- Floor of an indoor mobile robot; everything else stands on it. 200 a year, dry rooms.
- Datum: plate centre, x across, y forward.
- Skirt around it: inside 648 x 858, corners R68. M5 screws from below at (±313, −295), (±313, −145), (±313, 170), (±85, 418); the skirt must be adjustable.
- Castor tyres sweep radius 89 about (±212, −310) and (±215, 310). The front pair also tilts by up to 4.4°, until the drives' arms land on the plate's top at about (±253, 203).
- Drive wheels, 180 x 50, centred at x = ±290, y = 0; their arms' hubs, with the motors' screw heads, begin at x = ±234. Both go in from the side.
- Pivot blocks at (±209.9, 165): M8 at ±20, ±21, and 6 mm dowels at 0, ±21. Each pushes up with 1.4 kN.
- Battery, 22 kg: M6, 120 x 288 about (0, 204); it needs air from below.
- Side stop posts: M8 at (±280.8, 192) and (±280.8, 222).
- Rear deck posts: M8 heads reached from below at (±135, −275) and (±135, −345).
- Small electrical units: M4 and M5 threads.
- Stiffening ribs are welded on top.

The plate has to locate many things and be welded to ribs, so it is one laser-cut blank of 8 mm S235. At that thickness the battery's M6 threads are cut straight into it, without nuts, and the pivot dowels get 8 mm of reamed hole.

The outline is 646.4 x 856.4 mm, which leaves 0.8 mm to the skirt. The skirt's M5 screws pass 6.6 mm holes, so its seams can be set before they are tightened.

Castor openings are 182 mm at the rear and 190 at the front, where the tyre also tilts. That leaves a strip 13 mm wide outside each front opening. The wheel bays are open to the edge, so a complete drive slides in from the side. They step inward to x = ±228 over 100 mm for the hub.

Holes of 18 mm, which run into the rear castor openings as shallow notches, let the posts' screws and the key through. An opening of 150 x 230 lets air to the battery.

CAD program (CadQuery, mm):

```python
"""Base plate."""

import cadquery as cq

OVER_L, OVER_W = 890, 712
BUMPER_PROUD, BLOCK_PROUD = 14, 30
HALF_L, HALF_W = OVER_L / 2 - BUMPER_PROUD, OVER_W / 2 - BLOCK_PROUD
CORNER = 70
SKIN = 2  # skirts, shells and panels
SEAM = 0.7  # gap behind the skirt's wall
STOP_Y = 207
STOP_DEPTH = 30
STOP_FLOOR, STOP_POST_T, STOP_POST_SCREWS = 2.5, 20, 30  # the post behind each side stop
SKIRT_TAB_IN = 13
SKIRT_PLAY = 0.8
SIDE_TAB_Y, END_TAB_X = (-295, -145, 170), 85  # the front section has two of its tabs on its end
BASE_T = 8
BAYS = [(260, 200), (228, 100)]  # openings for a wheel and for its swing arm's hub: inner edge and length
CASTOR_X, CASTOR_Y, CASTOR_ROOM = 212, 310, 182
FRONT_CASTOR_X, FRONT_CASTOR_ROOM = 215, 190  # a front tyre swivels 6.6 clear of the plate, and 4 at full tilt
POST_X = 135
POST_Y = 35
REAR_POSTS = [(s * POST_X, e * POST_Y - CASTOR_Y) for s in (-1, 1) for e in (1, -1)]
SWING_X = 253
SWING_T = 20
PIVOT_Y = 165
BUSH_FLANGE = (32, 3)
END_PLAY = 0.1
PIVOT_BLOCK, PIVOT_SCREWS = (60, 60, 46), [(x, y) for x in (-20, 20) for y in (-21, 21)]
PIVOT_DOWEL, PIVOT_DOWELS = (6, 12), [(0, -21), (0, 21)]  # diameter and length, and places from the block's centre; they keep the drives' arms within 0.15 degree of straight ahead, the pivots' own play included
PIVOT_X = SWING_X - SWING_T / 2 - END_PLAY - BUSH_FLANGE[1] - PIVOT_BLOCK[0] / 2
# hole spacing and screw of each unit
BATTERY_HOLES, BATTERY_SCREW, BATTERY_Y = (120, 288), 6, 204
NAVIGATOR_HOLES, NAVIGATOR_SCREW, NAVIGATOR_Y = (186, 70), 4, -92
CHOPPER_HOLES, CHOPPER_SCREW, CHOPPER_XY = (84, 40), 4, (250, -155)
MONITOR_HOLES, MONITOR_SCREW, MONITOR_XY = (84, 70), 4, (-250, -155)
RAIL_Y = -275
RAIL_L = 224
RAIL_END = 6
STRAP_AT = (0, 400)
CLEAR = {6: 6.6, 8: 9}


def grid(dx, dy, at=(0, 0)):
    return [(at[0] + i * dx / 2, at[1] + k * dy / 2) for i in (-1, 1) for k in (-1, 1)]


def rail_screws(length, at=(0, 0)):
    return [(at[0] + s * (length / 2 - RAIL_END), at[1]) for s in (-1, 1)]


BASE_TAPS = [(grid(*BATTERY_HOLES, (0, BATTERY_Y)), BATTERY_SCREW),
             (grid(*NAVIGATOR_HOLES, (0, NAVIGATOR_Y)), NAVIGATOR_SCREW),
             (grid(*CHOPPER_HOLES, CHOPPER_XY), CHOPPER_SCREW),
             (grid(*MONITOR_HOLES, MONITOR_XY), MONITOR_SCREW),
             ([*rail_screws(RAIL_L, (0, RAIL_Y)), STRAP_AT], 5)]
BASE_DOWELS = [(s * PIVOT_X + x, PIVOT_Y + y) for s in (-1, 1) for x, y in PIVOT_DOWELS]
STOP_POST_FACE = HALF_W - SKIN - SEAM - STOP_DEPTH - STOP_FLOOR
BASE_BOLTS = [*((s * PIVOT_X + x, PIVOT_Y + y) for s in (-1, 1) for x, y in PIVOT_SCREWS),
              *grid(2 * STOP_POST_FACE - STOP_POST_T, STOP_POST_SCREWS, (0, STOP_Y))]
SKIRT_SCREWS = [(s * (HALF_W - SKIRT_TAB_IN), y) for s in (-1, 1) for y in SIDE_TAB_Y]
SKIRT_SCREWS += [(s * END_TAB_X, HALF_L - SKIRT_TAB_IN) for s in (-1, 1)]

inset = SKIN + SKIRT_PLAY
plate = (
    cq.Workplane("XY")
    .rect(2 * (HALF_W - inset), 2 * (HALF_L - inset))
    .extrude(BASE_T)
    .edges("|Z")
    .fillet(CORNER - inset)
)

for edge, length in BAYS:
    bays = (
        cq.Workplane("XY")
        .rarray(2 * HALF_W, 1, 2, 1)
        .rect(2 * (HALF_W - edge), length)
        .extrude(BASE_T)
        .edges("|Z")
        .fillet(10)
    )
    plate = plate.cut(bays)

# air for the battery
air = cq.Workplane("XY").center(0, BATTERY_Y).rect(150, 230).extrude(BASE_T).edges("|Z").fillet(30)
plate = plate.cut(air)

plate = (
    plate.faces(">Z").workplane(origin=(0, 0, BASE_T))
    .pushPoints([(-CASTOR_X, -CASTOR_Y), (CASTOR_X, -CASTOR_Y)]).hole(CASTOR_ROOM)
    .pushPoints([(-FRONT_CASTOR_X, CASTOR_Y), (FRONT_CASTOR_X, CASTOR_Y)]).hole(FRONT_CASTOR_ROOM)
    .pushPoints(REAR_POSTS).hole(18)  # way for the posts' screws
    .pushPoints(BASE_BOLTS).hole(CLEAR[8])
    .pushPoints(SKIRT_SCREWS).hole(CLEAR[6])  # loose on their M5, so that the skirt's seams can be set
    .pushPoints(BASE_DOWELS).hole(PIVOT_DOWEL[0])
)
for points, screw in BASE_TAPS:
    plate = plate.pushPoints(points).hole(screw)

result = plate
```
